Two driven wheels pull a small crawling toy along a table. Please design the wheel body; the tyre is already settled.

Work from the shoulder on the steel axle, which is 1.6 mm across, outward. Beyond it the axle is 1.2 mm across with a knurl of 1.35 mm over its crests, and goes on for 3.1 mm. The gearbox wall is fixed and lies 0.2 mm inward of the shoulder when the axle is in the middle of its end play; the axle can slide 0.15 mm either way from there. Nothing may rub on it. Outward there are 6 mm of free room.

The rubber tyre has a bore of 8.95 mm and is 2.1 mm wide. Its outside is 12 mm on one side of the toy and 11.6 mm on the other, and the same body must take both. The tyre must not creep off outward.

A child leaning on the toy can put 14 N on one wheel. The axle turns it with up to 7.5 N mm. Indoor use, 400,000 bodies a year.

A stiff, light cup does this job, moulded in ABS with rim and hub in the core.

The rim is 9.2 mm across, which stretches the tyre by about 3 % and holds it without glue. A flange of 10.6 mm at the outer side stops it, and is still smaller than either tyre. The tyre goes on from the inner side over a 0.25 mm chamfer.

Rim and web are 1 mm thick. The 3.4 mm hub has a bore of 1.185 mm, so the plain axle fits snugly and the knurl bites. It has to hold 7.5/0.6 = 12.5 N round the axle, and uses the whole 3.1 mm. A small lead-in starts the axle straight.

The hub stands 0.1 mm proud of the rim and alone meets the shoulder. That sets the wheel's place without a gauge and leaves 0.3 mm between rim and gearbox, and 0.2 mm at the hub. With the axle fully inward, 0.15 mm is left at the rim and only 0.05 mm at the hub, so neither rubs at the sizes drawn. But the moulded gearbox can vary by 0.05 mm across its width, and then the hub touches it. The wheel can't mend that, as its hub must meet the shoulder: both shoulders of the axle should move 0.1 mm outward, with the ends beyond them as long as now. That leaves 0.15 mm at the hub, and the free room outward allows it.

The model, in OpenSCAD:

```openscad
// Front wheel. The tyre is stretched on from the inner side, up to the flange.
//
// z = 0 is the inner face of the rim, 0.1 mm outward of the axle's shoulder, and z runs outward.
// The two sizes that end in _Y are measured from the middle of the toy.

$fn = 96;

TIP_D = 1.2;
PRESS_FIT = 0.015;  // under the plain tip; the crests of its knurl, 1.35 across, bite in and hold it, and are not drawn
PRESS_D = TIP_D - PRESS_FIT;
PLATE = 1.0;  // thickness of rim and web
TYRE_WIDTH = 2.1;
RIM_D = 9.2;
RIM_FLANGE_D = 10.6;
FRONT_WHEEL_WIDTH = 3;
FRONT_WHEEL_Y = 6.6;
AXLE_SHOULDER_Y = 6.5;

hub = AXLE_SHOULDER_Y - FRONT_WHEEL_Y;

rotate_extrude()
    polygon([
        [PRESS_D / 2 + 0.08, hub],
        [1.7, hub],
        [1.7, FRONT_WHEEL_WIDTH - PLATE],
        [RIM_D / 2 - PLATE, FRONT_WHEEL_WIDTH - PLATE],
        [RIM_D / 2 - PLATE, 0],
        [RIM_D / 2 - 0.25, 0],
        [RIM_D / 2, 0.25],
        [RIM_D / 2, TYRE_WIDTH],
        [RIM_FLANGE_D / 2, TYRE_WIDTH],
        [RIM_FLANGE_D / 2, FRONT_WHEEL_WIDTH],
        [PRESS_D / 2, FRONT_WHEEL_WIDTH],
        [PRESS_D / 2, 0]
    ]);
```
